Design the lengthwise member of the frame that carries two water tanks in a cleaning robot. There are four per machine, two low and two high, so 4,000 a year; one part for all would be welcome.

Each fits between two upright steel posts, 25 mm square, with 500 mm between their faces. Measure from the front post's face.
- Low pair: a sheet-metal shelf lies on the inner 7 mm of the top. A 25 mm square cross bar meets the inner side at 267.5 mm. Both tanks full weigh 88 kg, so each member carries about 430 N, spread along it; allow three times that for bumps.
- High pair: the straps over the tanks are screwed down on top with M5, on the centre line, at 39.5 and 470.5 mm. These screws come out whenever a tank does.

The air is damp.

A square tube of 25 × 25 × 3 mm sits flush with the posts and gives shelf and straps a flat top. As a beam on two supports it sees 430 N × 500 mm / 8 = 27 N m. With its rounded corners the section modulus is about 1,590 mm³, so that is 17 MPa, or 51 with the factor of three. Strength isn't the limit; the wall is chosen for easy welding and a firm seat for the nuts.

The tube is sawn to 500 mm and drilled. A 3 mm wall would give M5 fewer than four turns of thread, too little for screws that are undone often. So there are two 7 mm holes for blind rivet nuts, with a small countersink that lets the nut's head sink in flush under the strap. All four rails get these holes, though only the upper pair uses them. A 3.5 mm hole in the middle of the underside lets hot air out when the posts close the ends.

The frame is painted against the damp, but paint doesn't reach the inside of the tubes. Left open, the two unused holes in each low rail would face up beside the tanks and let water in. So they are shut after painting with plastic plugs for a 7 mm hole in a 3 mm wall, four per machine. The plug's head is 10 mm across: it covers the countersink, which is 7.9 mm wide, and clears the shelf's edge, 5.5 mm from the hole's centre, by 0.5 mm. The shelf's designer is asked to keep any weld along that edge 10 mm away from these holes. The small hole underneath stays open as a drain.

CAD program (build123d, mm):

```python
"""Rail. The origin is the tube's middle; x runs rearward and z up, so the front post's face is at x = -250. POST_Y and STRAP_Y are places along the whole machine, from its own origin."""

from build123d import *

UP = (0, 0, 1)
DOWN = (0, 0, -1)
LEFT = (1, 0, 0)
UNDER = (Align.CENTER, Align.CENTER, Align.MAX)
RIVET_NUT = {4: (6, 10.5, 4.5), 5: (7, 12.5, 5.5)}  # blind rivet nuts: hole, length and thread
RIVET_HEAD = 0.45  # their small head sinks into the hole's chamfer
TUBE, TUBE_WALL = 25, 3
POST_Y = (-360, 165)
STRAP_Y = (-308, 123)


def at(x, y, z, way=UP, along=None):
    """A place whose z axis points that way."""
    return Plane((x, y, z), along or (LEFT if way[0] == 0 else UP), way).location


def bore(places, diameter, depth):
    """Cuts a hole down the z axis of each place into the piece that is being built."""
    with Locations(*places):
        Cylinder(diameter / 2, depth, align=UNDER, mode=Mode.SUBTRACT)


def square_tube(length):
    """Adds a tube along x, with a vent hole underneath for welding."""
    with BuildSketch(Plane.YZ) as section:
        RectangleRounded(TUBE, TUBE, TUBE_WALL + 1)
        RectangleRounded(TUBE - 2 * TUBE_WALL, TUBE - 2 * TUBE_WALL, 1, mode=Mode.SUBTRACT)
    extrude(section.sketch, length / 2, both=True)
    bore([at(0, 0, -TUBE / 2, DOWN)], 3.5, TUBE_WALL)


def rivet_nut_holes(spots, size):
    radius = RIVET_NUT[size][0] / 2
    with Locations(*((x, 0, TUBE / 2) for x in spots)):
        CounterSinkHole(radius, radius + RIVET_HEAD, TUBE_WALL, 90)


RAIL_MIDDLE = sum(POST_Y) / 2

with BuildPart() as rail:
    square_tube(POST_Y[1] - POST_Y[0] - TUBE)
    rivet_nut_holes([y - RAIL_MIDDLE for y in STRAP_Y], 5)  # in the low pair, plastic plugs shut them after painting

result = rail.part
```
